A tabletop robot waves, points and carries small things with this part, which has no moving fingers. It ends the forearm.

Datum: centre of the forearm's end face, arm hanging.

- End face: flat, 24 mm across the robot by 47 mm fore and aft, with four 2.4 mm holes on a 10 mm square. M2 x 5 screws come down through its 2 mm sheet from the elbow side.
- Load: 100 g hung at the fingers, at least 65 mm below the face; in a fall, 20 N there from any side.
- Room: 25 mm outward, 30 mm inward toward the leg.
- It should read as a hand from across a classroom and have no sharp points.
- Left and right arms each need one, 4,000 a year in all.

One shape for both arms halves the variety, so the hand is symmetrical, with a thumb bent up on each side. It is 2 mm 5052-H32, laser cut, bent and powder coated.

The palm is 50 mm wide and 59.5 mm long. The fingers turn in by 45° over 20 mm, and the tips by another 45°, which makes a hook for the load about 74 mm below the wrist. A fall with 20 N there bends the wrist with 1,480 N mm; across the row of screw holes, where 46 x 2 mm is left, that is 48 MPa, against about 190 at yield.

The wrist is a 24 mm flange that covers the end face. Its four holes are tapped M2, so the screws need no nuts on the palm side. They are drilled after bending, since the nearest edge is only 2 mm from the bend and would be pulled out of round. Slots at the thumbs' roots free those bends, and the thumbs' corners are rounded at 5.5 mm.

CAD program (OpenSCAD, mm):

```openscad
// Hand. The back of the hand lies on z = 0, the wrist on x = 0. Both hands are alike.

$fn = 96;

SHEET = 2;
BEND_R = 2;
SETBACK = SHEET + BEND_R;
RELIEF = 2;
M2 = 2;
U_W = 24;
GRID = 10;
WEB_HOLES = [for (x = [-1, 1], y = [-1, 1]) [x * GRID / 2, y * GRID / 2]];
HAND_W = 50;
PALM_L = 59.5;
FINGER_L = 20;
FINGERTIP_L = 8;
FINGER_BEND = 45;
THUMB_ROOT = [19.5, 47.5];
THUMB_KNUCKLE = 8.6;
THUMB_POINT = [69, 35];
THUMB_R = 5.5;

half = HAND_W / 2;
root = THUMB_ROOT[1] - THUMB_ROOT[0];
middle = (THUMB_ROOT[0] + THUMB_ROOT[1]) / 2;
knuckle = [PALM_L + FINGER_L * cos(FINGER_BEND), FINGER_L * sin(FINGER_BEND)];
open_h = 2 * U_W;  // the bent sections run on to here before they are trimmed
eps = 0.01;

// Sheet that lines the inside of an outline, with a bend at each corner.
module bent_sheet() {
    difference() {
        offset(r = SETBACK) offset(delta = -SETBACK) children();
        offset(r = BEND_R) offset(delta = -SETBACK) children();
    }
}

// Front view of a flange of height h, with its top corners rounded.
module flange(h, r) {
    hull() {
        translate([-half, -eps]) square([HAND_W, eps]);
        for (s = [-1, 1])
            translate([s * (half - r), h - r]) circle(r);
    }
}

// Wrist, palm and fingers: one strip, bent across the hand.
module strip() {
    intersection() {
        rotate([90, 0, 0])
            linear_extrude(HAND_W + 2, center = true)
                bent_sheet()
                    polygon([[0, open_h], [0, 0], [PALM_L, 0], knuckle, [knuckle[0], open_h]]);
        union() {
            translate([-1, 0, 0])
                rotate([90, 0, 90])
                    linear_extrude(middle + 1) flange(U_W, 3);
            translate([middle - eps, 0, 0])
                rotate([90, 0, 90])
                    linear_extrude(knuckle[0] - middle + 1) flange(knuckle[1] + FINGERTIP_L, 2);
        }
    }
}

// Gap for the bend of a thumb, with a relief slot at each end.
module thumb_gap() {
    square([root, 2 * SETBACK], center = true);
    for (x = [-1, 1])
        hull()
            for (y = [-1, 1])
                translate([x * (root + RELIEF) / 2, y * (2 * SETBACK + 1) / 2])
                    circle(RELIEF / 2);
}

// Side view of a thumb, down to the back of the hand.
module thumb_outline() {
    drop = 2 * THUMB_R;
    slope = (THUMB_POINT[0] - THUMB_ROOT[1]) / (THUMB_POINT[1] - SETBACK);
    translate([THUMB_ROOT[0], -eps]) square([root, SETBACK + 2 * eps]);
    // The lower corners are rounded below the bend, where they are cut away.
    intersection() {
        offset(r = THUMB_R) offset(delta = -THUMB_R)
            polygon([
                [THUMB_ROOT[0], SETBACK - drop],
                [THUMB_ROOT[1] - drop * slope, SETBACK - drop],
                THUMB_POINT,
                [THUMB_ROOT[0], THUMB_KNUCKLE]
            ]);
        translate([0, SETBACK]) square([THUMB_POINT[0], THUMB_POINT[1]]);
    }
}

// Both thumbs, joined by the palm between them.
module thumbs() {
    intersection() {
        rotate([90, 0, 90])
            linear_extrude(THUMB_POINT[0])
                bent_sheet()
                    translate([-half, 0]) square([HAND_W, open_h]);
        rotate([90, 0, 0])
            linear_extrude(HAND_W + 2, center = true) thumb_outline();
    }
}

union() {
    difference() {
        strip();
        for (s = [-1, 1])
            translate([middle, s * half, -eps])
                linear_extrude(SHEET + 2 * eps) thumb_gap();
        for (p = WEB_HOLES)
            translate([-eps, p[0], U_W / 2 + p[1]])
                rotate([0, 90, 0])
                    cylinder(h = SHEET + 2 * eps, r = M2 / 2);
    }
    thumbs();
}
```
